A hand-held dispenser has a dose dial and a push stem at its upper end. This part closes the housing over them. Heights are from the joint with the housing, distances from the stem's axis.
- Housing: egg-shaped rim, 43.6 mm wide, reaching 27.8 behind the axis; recess 39 mm wide and 1.1 deep. At the front, a catch edge 10 below the joint, 7.3 wide, in a channel that narrows from 8.4 to 7.6 mm; the channel's front wall is 16.7 from the axis at the joint and 16.3 at the catch. At the rear, a screw boss 18.4 back, its top at 7, for a 2.2 mm screw.
- Dial: 30.6 mm across, from 1 to 8.5 high, bore 14.9 mm. It must be centred, and a thumb must reach it from the front.
- Stem: 9.5 mm, with two keys, 3.2 mm wide behind and 2.4 in front, out to 5.9 radius. It moves 8.5 down, must not turn, and is stopped at the top with the keys' ends at 5.5, against a 6 N spring.
- The button's underside comes down to 14.5.
- Wiped with ethanol. 20,000 a year.

One moulding can close the housing, centre the dial and guide the stem, so I hang a collar from the cap's ceiling. It is 16 mm long and 14.6 mm across at the top, which leaves the dial 0.15 mm a side. Its two unequal keyways narrow upwards with the draft and give the stem's keys 0.25 to 0.14 mm a side. They accept them one way only, and end at 5.5 mm as the upper stop.

The hood is 10.5 mm high, 4 mm below the pressed button. A 112° window at the front bares the dial.

The material is injection-moulded ABS. A 7 mm wide arm reaches down to the front catch. It is about 1.1 mm thick and bends 0.8 mm over 10 mm, a strain of 1.5 × 1.1 × 0.8/10² = 1.3%. One screw in a well holds the rear. A 1 mm lip locates the cap in the recess.

The part in build123d (millimetres):

```python
"""Top cap."""

from math import cos, radians, sin, tan
from build123d import *

DRAFT = 0.5
LEAN = tan(radians(DRAFT))
SLOT_TOP = 154.5
RIM_R, NOSE, SEAM_Z = 21.8, 6, 166.5
LIP_R = 19.4
LIP_H = 1
SCREW_X = 18.4
BOSS_TOP = 173.5
DECK_H, HOOD_H, HOOD_R, HOOD_TOP_R, HOOD_WALL, CEILING = 2, 10.5, 19.3, 15.5, 1.8, 8.6
DIAL_WINDOW = 112  # degrees
COLLAR_R, COLLAR_L, KEYWAY_TOP, SCREW_SINK = 7.3, 16, 5.5, 2
HOOK_X, HOOK_W, HOOK_BARB, CATCH_Z = -16.3, 7, 0.8, 156.5  # the cap's snap arm
DIAL_R = 15.3
DIAL_TOP_R = 12.6
STEM_D = 9.5
KEY_WS = (3.2, 2.4)
KEY_R = 5.9
BASE = (Align.CENTER, Align.CENTER, Align.MIN)
HUNG = (Align.CENTER, Align.CENTER, Align.MAX)


def up(z):
    return Plane.XY.offset(z)


def polar(r, angle):
    return r * cos(radians(angle)), r * sin(radians(angle))


def egg_point(way, r, nose):
    return way * (r + nose * max(way.X, 0) ** 5)


def egg(r, nose=NOSE):
    """A circle drawn out at the back into the finger rest."""
    with BuildSketch() as section:
        with BuildLine():
            Spline([egg_point(Vector(polar(1, a)), r, nose) for a in range(-180, 180, 10)], periodic=True)
        make_face()
    return section.sketch


def sector(inner, outer, angle, arc):
    """Part of a ring, centred on that angle."""
    with BuildSketch() as section:
        Polygon((0, 0), polar(2 * outer, angle - arc / 2), polar(2 * outer, angle + arc / 2), align=None)
        Circle(outer, mode=Mode.INTERSECT)
        Circle(inner, mode=Mode.SUBTRACT)
    return section.sketch


def key_section(play=0):
    with BuildSketch() as section:
        for side, width in zip((1, -1), KEY_WS):
            with Locations((side * KEY_R, 0)):
                Rectangle(2 * KEY_R, width + 2 * play)
        Circle(KEY_R + play, mode=Mode.INTERSECT)
    return section.sketch


with BuildPart() as cap:
    # Deck, hood and the lip that locates it
    deck = (0, RIM_R), (0.8, RIM_R - 0.1), (1.5, RIM_R - 0.45), (DECK_H, RIM_R - 1.3)
    hood = (DECK_H, HOOD_R), (HOOD_H - 0.8, HOOD_TOP_R + 0.35)
    edge = hood[-1], (HOOD_H - 0.2, HOOD_TOP_R - 0.1), (HOOD_H, HOOD_TOP_R - 0.7)
    for rows in (deck, hood, edge):
        for z, r in rows:
            with BuildSketch(up(z)):
                add(egg(r))
        loft()
    with BuildSketch(up(-LIP_H)):
        add(egg(LIP_R))
    extrude(amount=LIP_H)
    for z, r in ((-LIP_H, HOOD_R), (DECK_H, HOOD_R), (CEILING, HOOD_TOP_R + 0.7)):
        with BuildSketch(up(z)):
            add(egg(r - HOOD_WALL))
    loft(ruled=True, mode=Mode.SUBTRACT)
    # The window bares the dial to the thumb
    with BuildSketch(up(DECK_H)):
        add(sector(DIAL_TOP_R - 0.2, RIM_R, 180, DIAL_WINDOW))
    extrude(amount=HOOD_H, mode=Mode.SUBTRACT)
    # The collar centres the dial; its keyways keep the stem from turning and end its rise
    with Locations((0, 0, CEILING)):
        Cone(COLLAR_R - COLLAR_L * LEAN, COLLAR_R, COLLAR_L, align=HUNG)
    with BuildSketch(up(CEILING - COLLAR_L)):
        Circle(STEM_D / 2 + 0.3)
    extrude(amount=COLLAR_L + 3, taper=DRAFT, mode=Mode.SUBTRACT)
    with BuildSketch(up(CEILING - COLLAR_L)):
        add(key_section(0.25))
    extrude(amount=KEYWAY_TOP + COLLAR_L - CEILING, taper=DRAFT, mode=Mode.SUBTRACT)
    # Screw well, and the notch over the dial's ticks
    with Locations((SCREW_X - 0.4, 0, BOSS_TOP - SEAM_Z)):
        Cylinder(3.2, 2, align=BASE)
    with Locations((SCREW_X, 0, HOOD_H)):
        CounterBoreHole(1.2, 2.25, SCREW_SINK, 4)
    with Locations((1.4 - DIAL_TOP_R, 0, HOOD_H)):
        Hole(2.25, 2)
    # A long snap arm under the window's sill holds the front down
    with Locations((-LIP_R, 0, 0)):
        Box(5, HOOK_W, LIP_H, align=HUNG, mode=Mode.SUBTRACT)
    with BuildSketch(Plane.XZ):
        catch, end = CATCH_Z - SEAM_Z - 0.05, SLOT_TOP - SEAM_Z
        Polygon((-HOOD_R, DECK_H), (-HOOD_R, 0), (HOOK_X - 0.8, 0), (HOOK_X - 0.25, -0.6), (HOOK_X, catch), (HOOK_X - HOOK_BARB, catch),
                (HOOK_X - HOOK_BARB, catch - 0.4), (HOOK_X + 0.1, end), (-DIAL_R, end), (-DIAL_R - 0.15, 0), (-DIAL_R - 0.5, DECK_H), align=None)
    extrude(amount=HOOK_W / 2, both=True)

result = cap.part
```
